- A battery robot charges through two of these; a sprung pin in its dock presses on each from outside.
- Current: 1 A at 19 V, with thousands of dockings.
- It is glued into a plastic frame. Datum: the frame's outer face.
- Recess in that face: 12.7 × 7.2 mm, 0.4 mm deep. The contact must not stand proud.
- Two slots go through the frame at the ends of the recess, each 1 mm wide and 7.2 mm high, centres 11.7 mm apart. The frame's back is 1.8 mm below the datum.
- A thin stranded lead is soldered on from behind.
- Air may be humid, and wet mops work nearby.
- 60,000 a year, two per robot.

One piece of strip can be both the face for the pin and the terminal for the lead. It is a channel: a face 12.6 × 7 mm with a leg at each end that drops through the frame's slot.

The strip is 0.4 mm thick, so the face lies flush in its recess. That leaves no room for glue under the face, which would then stand proud; the glue goes into the slots, where each leg leaves 0.6 mm free. The legs are 6 mm long from the face and stand 4.2 mm out of the frame's back, which is enough to solder to without heating the plastic directly.

Brass C260 bends and solders well and carries 1 A easily. The inside bend radius equals the thickness, 0.4 mm, which this brass takes without cracking. Nickel plating guards the face against tarnish and wear. At 60,000 a year a progressive die pays: it pierces, bends and cuts off each piece from the strip.

The part in CadQuery (millimetres):

```python
"""Charging contact. A channel: the face that the dock's spring pin meets, and two legs for the lead."""

import cadquery as cq

CONTACT_W = 12.6
CONTACT_H = 7
CONTACT_T = 0.4
CONTACT_LEG = 6

channel = (
    cq.Workplane("XY", origin=(0, 0, -CONTACT_LEG))
    .box(CONTACT_W - 2 * CONTACT_T, CONTACT_H, CONTACT_LEG - CONTACT_T, centered=(True, True, False))
    .edges("|Y and >Z")
    .fillet(CONTACT_T)
)

contact = (
    cq.Workplane("XY", origin=(0, 0, -CONTACT_LEG))
    .box(CONTACT_W, CONTACT_H, CONTACT_LEG, centered=(True, True, False))
    .edges("|Y and >Z")
    .fillet(2 * CONTACT_T)
    .cut(channel)
)

result = contact
```
